Each end of a gantry's welded truck needs a floor that lets the wheel through to the rail and carries two side rollers and one limit sensor. With lengths from the truck's middle, widths from the rail's centre and its underside 120 mm above the rail's, it fits between walls at ±92 mm, a bulkhead at 193 mm and an end frame at 762 mm; the wheel is 150 mm across and 50 mm wide, its axis at 620 mm and 179 mm up, the rollers hang on M12 bolts at 736 mm and ±49 mm, and the M18x1 sensor stands upright at 240 mm and +62 or -62 mm, depending on the end, adjustable in height. If one truck is blocked while the other's drive stalls, a roller takes 3,230 × 4,000 / 1,468 = 8,800 N sideways, 25.5 mm below the floor; yearly need is 800.

The side rollers set the thickness. Their worst load acts 25.5 + 6 = 31.5 mm below the middle of the plate's thickness and bends the floor with 8,800 × 31.5 = 277,000 Nmm. Suppose the 76 mm strip between wheel slot and end frame takes all of it, less the 12 mm bolt hole: 6 × 277,000 / (64 × 12²) = 180 MPa in 12 mm plate, within the 235 MPa yield of S235. An 8 mm plate, with a lever of 29.5 mm, would see 380 MPa by the same sum, beyond that yield. Twelve millimetres also gives the M12 bolts one diameter of thread.

The blank is a plain laser-cut rectangle, 184 × 569 mm, that fills the space between its neighbours and is welded to the walls. The wheel slot is 60 × 132 mm. It leaves 5 mm at each flank of the wheel and over 7 mm at each end, where the wheel is 117 mm long at the floor's upper face.

Roller and sensor threads are cut after the truck is welded, so that weld shrinkage doesn't shift the rollers from the rail. A sensor thread on each side suits every end and keeps the height adjustable.

The model, in CadQuery:

```python
"""Truck floor."""

import cadquery as cq

BOTH = (-1, 1)
RAIL_HEAD = 46
TRUCK_HALF = 100
TRUCK_BOTTOM = 120
TRUCK_WALL = 8
TRUCK_IN = TRUCK_HALF - TRUCK_WALL
WINDOW = 185
FLOOR_TOP = 132
FRAME_Y = 762
WHEEL_SLOT = (60, 132)
WHEEL_Y = 620
B6205 = (25, 52, 15, 33.6)
ROLLER_GAP = 0.04
ROLLER_Y = 734
ROLLER_THROW = 2
ROLLER_X = RAIL_HEAD / 2 + B6205[1] / 2 + ROLLER_GAP
LIMIT_X = 62
LIMIT_Y = 240
LIMIT_D = 18

t = FLOOR_TOP - TRUCK_BOTTOM
front = WINDOW + TRUCK_WALL

wheel_slot = (
    cq.Workplane("XY", origin=(0, WHEEL_Y, TRUCK_BOTTOM))
    .rect(*WHEEL_SLOT)
    .extrude(t)
    .edges("|Z")
    .fillet(6)
)

floor = (
    cq.Workplane("XY", origin=(0, front, TRUCK_BOTTOM))
    .box(2 * TRUCK_IN, FRAME_Y - front, t, centered=(True, False, False))
    .cut(wheel_slot)
    .copyWorkplane(cq.Workplane("XY", origin=(0, 0, FLOOR_TOP)))
    .pushPoints([(s * ROLLER_X, ROLLER_Y + ROLLER_THROW) for s in BOTH])
    .hole(12, t)
    .pushPoints([(s * LIMIT_X, LIMIT_Y) for s in BOTH])
    .hole(LIMIT_D, t)  # sensor M18x1
)

result = floor
```
